A servo motor's rotor shaft drives the machine directly, at 5000 rpm and up to 7.91 N m. From the mounting face, its 16 j6 end reaches forward to -40 mm, with a 5 x 5 x 25 key and an M5 centre thread, and takes 680 N sideways at -20. Bearings of 17 x 14 and 15 x 11 start at 8.4 and 105 mm; the rear one carries 253 N. A 7 mm wide seal may run just ahead of the front bearing. Two magnet hubs of 20.08 mm bore fill 37 to 87.8 mm on a 4 x 4 x 45 key, between pressed rings of 22 mm bore in front and 20 mm behind, each 4 long. An encoder with a 6 mm D-bore starts at 122.5 mm and is clamped by an M5 nut that ends at 148.7. 10,000 are needed a year.

Everything here slides on from one end or the other, so diameters fall away both ways from a 24 mm collar between the front bearing and the rotor. I turn it from C45, mill the key seats and the flat, and grind the seats between centres. For that each end has a 60-degree centre: 6.4 mm wide at the tip, round the thread's mouth, and 2.12 mm wide in the tail, whose plain 4 mm face would give the grinder nothing to hold.

- The weakest loaded section is the 16.5 mm relief behind the front bearing: 253 N × 90.1 mm / 441 mm³ = 52 MPa, modest for C45.
- The front bearing's seat is 17.007 to 17.015 mm, a press fit. Ahead of it the shaft is 16.96, so the bearing passes freely and a seal has a ground surface. Plain C45 is too soft for a lip at 4.4 m/s, so on shafts that get a seal I have that surface induction-hardened to 55 HRC from -2 to 7.4 mm before grinding. This keeps the heat 3.7 mm clear of the output key's seat, whose edges could crack. A shaft left soft can't be given a seal later.
- The front ring has its own 22 mm step and passes over the 20 mm rotor seat untouched.
- The output key's seat is open at the tip and runs out in a 16 mm radius, which avoids a sharp end.
- The encoder's flat lies in line with the keys, so it clocks the disc to the magnets.

The model, in OpenSCAD:

```openscad
// Shaft.

$fn = 96;
eps = 0.01;

LEAD_IN = 0.5;
FLANGE_T = 9.9;
FRONT_BEARING = [17, 47, 14];
FRONT_BEARING_AT = 8.4;
FRONT_SHOULDER = FRONT_BEARING_AT + FRONT_BEARING[2];
REAR_BEARING = [15, 35, 11];
REAR_BEARING_AT = 105;
BODY_L = 99.6;
REAR_AT = FLANGE_T + BODY_L;
BOSS_H = 19.5;
END_D = 16;
END_L = 40;
END_SHOULDER = 4;
KEY = 5;
KEY_L = 25;
KEY_SEAT = 3;
KEY_CUTTER = 32;
END_THREAD = 12.5;
END_DRILL = 16;
END_SINK = 6.4;
// the tail's centre
TAIL_PILOT = 1;
TAIL_PILOT_L = 2;
TAIL_SINK = 2.12;
COLLAR_D = 24;
RING_SEAT_D = 22;
ROTOR_SEAT_D = 20;
NECK_D = 19.5;
STEP_D = 12;
STUB_D = 6;
TAIL_THREAD = 5;
// in line with the keys; it clocks the encoder's disc to the magnets
STUB_FLAT = 2.55;
STUB_FLAT_L = 8;
// seats m5, k5 and u6, key seats P9
FRONT_GRIP = 0.012;
REAR_GRIP = 0.01;
ROTOR_GRIP = 0.045;
KEY_GRIP = 0.03;
SLIP = 0.02;
// grinding reliefs
UNDERCUT_W = 2;
UNDERCUT_DEPTH = 0.25;
ROTOR_KEY = 4;
ROTOR_KEY_L = 45;
ROTOR_KEY_SEAT = 2.5;
KEY_END_PLAY = 0.2;
ROWS = 2;
ROW_L = 25.4;
RING_T = 4;
RING_BOSS_H = 0.3;
STACK_AT = 37;
FLEXURE_LEG = 8;
ENCODER_AT = REAR_AT + BOSS_H - FLEXURE_LEG;
ENCODER_H = 21.5;
ENCODER_FOOT = 1.5;
STUB_AT = ENCODER_AT + ENCODER_FOOT;
NUT_AT = ENCODER_AT + ENCODER_H + 0.5;
STUB_END = NUT_AT - 3;
WASHER_T = 1;
NUT_H = 4.7;
TAIL_END = NUT_AT + WASHER_T + NUT_H + 0.8;

// A blind hole's half section, going down from z = 0 to the drill's point; a thread stands at its major diameter.
module drilled(d, depth, thread, thread_depth)
    polygon([
        [0, eps], [thread / 2, eps], [thread / 2, -thread_depth], [d / 2, -thread_depth],
        [d / 2, -depth], [0, -depth - d / 2 / tan(70)]
    ]);

// Half section of a 60 degree centre, going down from z = 0.
module centre_sink(d)
    polygon([[0, eps], [d / 2, eps], [d / 2, 0], [0, -d / 2 / tan(30)]]);

// A slot along y; length is between the centres of its ends.
module slot(length, width)
    hull()
        for (side = [-1, 1])
            translate([0, side * length / 2]) circle(d = width);

// The shaft's turned outline (r, z), tip to tail.
function shaft_outline() =
    let (
        end = END_D / 2,
        front = (FRONT_BEARING[0] + FRONT_GRIP) / 2,
        rotor = (ROTOR_SEAT_D + ROTOR_GRIP) / 2,
        rear = (REAR_BEARING[0] + REAR_GRIP) / 2,
        stub = (STUB_D - SLIP) / 2,
        land = FRONT_BEARING[0] / 2 - SLIP,
        ring = (RING_SEAT_D + ROTOR_GRIP) / 2,
        ring_end = STACK_AT - RING_BOSS_H,
        collar_end = STACK_AT - RING_T,
        seat_end = STACK_AT + ROWS * ROW_L + RING_T + LEAD_IN,
        rear_end = REAR_BEARING_AT + REAR_BEARING[2]
    )
    [
        [end - 0.8, -END_L], [end, -END_L + 0.8],
        [end, -END_SHOULDER - 0.5], [land, -END_SHOULDER],
        [land, FRONT_BEARING_AT - 1], [front, FRONT_BEARING_AT - 0.5],
        [front, FRONT_SHOULDER], [COLLAR_D / 2 - 0.3, FRONT_SHOULDER],
        [COLLAR_D / 2, FRONT_SHOULDER + 0.3], [COLLAR_D / 2, collar_end],
        [ring, collar_end], [ring, ring_end - 0.3], [ring - 0.3, ring_end],
        [rotor, ring_end], [rotor, seat_end],
        [NECK_D / 2, seat_end + 1], [NECK_D / 2, REAR_BEARING_AT],
        [rear, REAR_BEARING_AT], [rear, rear_end], [rear - LEAD_IN, rear_end + LEAD_IN],
        [STEP_D / 2, rear_end + LEAD_IN], [STEP_D / 2, STUB_AT],
        [stub, STUB_AT], [stub, STUB_END],
        [TAIL_THREAD / 2, STUB_END + LEAD_IN], [TAIL_THREAD / 2, TAIL_END - LEAD_IN],
        [TAIL_THREAD / 2 - LEAD_IN, TAIL_END]
    ];

UNDERCUTS = [
    [FRONT_BEARING[0], FRONT_SHOULDER - UNDERCUT_W],
    [ROTOR_SEAT_D, STACK_AT - RING_BOSS_H],
    [REAR_BEARING[0], REAR_BEARING_AT],
    [STUB_D, STUB_AT]
];

// Half the turned section (r, z), with its undercuts and the holes in both ends.
module shaft_section()
    difference() {
        polygon(concat([[0, -END_L]], shaft_outline(), [[0, TAIL_END]]));
        for (u = UNDERCUTS)
            translate([u[0] / 2 - UNDERCUT_DEPTH, u[1]])
                square([u[0] / 2 + UNDERCUT_DEPTH, UNDERCUT_W]);
        // M5 in the end
        translate([0, -END_L]) mirror([0, 1]) {
            drilled(4.2, END_DRILL, 5, END_THREAD);
            centre_sink(END_SINK);
        }
        // the tail's centre, for grinding
        translate([0, TAIL_END - TAIL_PILOT_L])
            square([TAIL_PILOT / 2, TAIL_PILOT_L + eps]);
        translate([0, TAIL_END]) centre_sink(TAIL_SINK);
    }

// For a seal, the land ahead of the front bearing is induction-hardened to 55 HRC from z = -2 to 7.4, before grinding
module shaft()
    difference() {
        rotate_extrude() shaft_section();
        // key seat, open at the tip, with the side cutter's run-out
        translate([END_D / 2 - KEY_SEAT + KEY_CUTTER / 2, 0, -END_L])
            rotate([90, 0, 0])
                linear_extrude(KEY - KEY_GRIP, center = true)
                    slot(2 * KEY_L, KEY_CUTTER);
        // rotor's key seat
        translate([ROTOR_SEAT_D / 2 - ROTOR_KEY_SEAT, 0, STACK_AT + ROW_L])
            rotate([90, 0, 90])
                linear_extrude(ROTOR_KEY)
                    slot(ROTOR_KEY_L + KEY_END_PLAY - (ROTOR_KEY - KEY_GRIP), ROTOR_KEY - KEY_GRIP);
        // stub's flat
        translate([STUB_FLAT, -STUB_D / 2, STUB_END - STUB_FLAT_L])
            cube([STUB_D, STUB_D, STUB_FLAT_L + LEAD_IN]);
    }

shaft();
```
